Design the link between a rocker shaft and the rover's side beam. Zero is the shaft's axis at the beam's inner face, outboard positive.

The beam is a tube 60 mm high with a 2.5 mm wall. It has a 36 mm hole on the axis and 9 mm holes for M8 screws at 57 and 114 fore and aft; the screws come from the beam's side. The shaft's seat is 25 mm across, from -36 to +1, with a parallel key 8 x 7 x 32 standing 3 mm proud, from -33.5 to -1.5, on the side that faces one end of the beam. A 35 mm sleeve on the shaft ends at -35 and takes the axial clamping; a 30 mm washer with an M8 screw pulls from the shaft's end.

On two diagonal wheels, set straight, the joint sees 213 N m about the shaft, and 400 N upward 327 mm outboard. Sand and weather; four a year.

The key decides the material. 213 N m on a 25 mm shaft is 17 kN, on 24 mm of straight key 3 mm high: 237 MPa. That is too near the yield of 6061, so I mill the hub from 7075-T6.

Two wings, 12 mm thick and 36 high, reach 132 mm fore and aft and hold the four M8 threads. The wheel's 400 N tips the beam with 131 N m. Over the 18 mm from screws to wing edge that is 7.3 kN, or 1.8 kN a screw.

A 35.95 mm pilot, 2.5 mm long, centres the hub in the beam's hole. It ends 1.5 mm past the shaft, so the washer clamps the hub and not the shaft. Inboard a 42 mm boss runs to the sleeve and gives the key its full length.

Pockets 9 mm deep between the screws save weight and leave 3 mm.

The part in CadQuery (millimetres):

```python
"""Pivot hub.

x runs along the beam, y up, and z outboard from the rover's middle: the beam's inner face, the brief's zero, is at z = 385.
"""

import cadquery as cq


def both(*sizes):
    """Each size to either side of the middle."""
    return sorted({s * v for v in sizes for s in (-1, 1)})


EDGE = 0.5  # lead-in chamfers
BEAM_W = 40
BEAM_H = 60
BEAM_WALL = 2.5
BEAM_X = 405
BEAM_INNER = BEAM_X - BEAM_W / 2
HUB_BOLTS = both(57, 114)
SHAFT_END_D = 25
PIVOT_HUB_START, PIVOT_PILOT = 350, 36
SHAFT_KEY = (8, 7, 4, 3.3, 0.3, 32)
PIVOT_HUB_BOSS_D, PIVOT_HUB_STEP, WING_T, WING_H, WING_ROOT = 42, 364, 12, 36, 9
WING_POCKETS, WING_POCKET_DEPTH = both(sum(HUB_BOLTS[2:]) / 2), 9  # against the beam; they save weight
WING_POCKET_L, WING_POCKET_W, WING_POCKET_R = 38, 24, 8.5


def disc(d, z0, z1):
    return cq.Workplane("XY", origin=(0, 0, z0)).circle(d / 2).extrude(z1 - z0)


PIVOT_HUB_END = BEAM_INNER + BEAM_WALL
WING_END = HUB_BOLTS[-1] + WING_H / 2
WING_BACK = BEAM_INNER - WING_T

wings = (
    cq.Workplane("XY", origin=(0, 0, WING_BACK))
    .slot2D(2 * WING_END, WING_H)
    .extrude(WING_T)
    .union(disc(BEAM_H, WING_BACK, BEAM_INNER))
    .edges("|Z")
    .edges(cq.selectors.BoxSelector((-BEAM_H / 2, -BEAM_H / 2, WING_BACK), (BEAM_H / 2, BEAM_H / 2, BEAM_INNER)))
    .fillet(WING_ROOT)
)

pockets = (
    cq.Workplane("XY", origin=(0, 0, BEAM_INNER))
    .pushPoints([(x, 0) for x in WING_POCKETS])
    .rect(WING_POCKET_L, WING_POCKET_W)
    .extrude(-WING_POCKET_DEPTH)
    .edges("|Z")
    .fillet(WING_POCKET_R)
)

keyway = cq.Workplane("XY", origin=(0, 0, PIVOT_HUB_START)).box(
    SHAFT_END_D / 2 + SHAFT_KEY[3], SHAFT_KEY[0], PIVOT_HUB_END - PIVOT_HUB_START, centered=(False, True, False)
)

result = (
    wings
    .union(disc(BEAM_H, PIVOT_HUB_STEP, WING_BACK))
    .union(disc(PIVOT_HUB_BOSS_D, PIVOT_HUB_START, PIVOT_HUB_STEP))
    .union(disc(PIVOT_PILOT - 0.05, BEAM_INNER, PIVOT_HUB_END))
    .faces(">Z").edges().chamfer(EDGE)
    .cut(disc(SHAFT_END_D, PIVOT_HUB_START, PIVOT_HUB_END))
    .faces("<Z").edges(cq.selectors.RadiusNthSelector(0)).chamfer(EDGE)
    .cut(keyway)
    .copyWorkplane(cq.Workplane("XY", origin=(0, 0, BEAM_INNER)))
    .pushPoints([(x, 0) for x in HUB_BOLTS])
    .hole(8, WING_T)
    .cut(pockets)
)
```
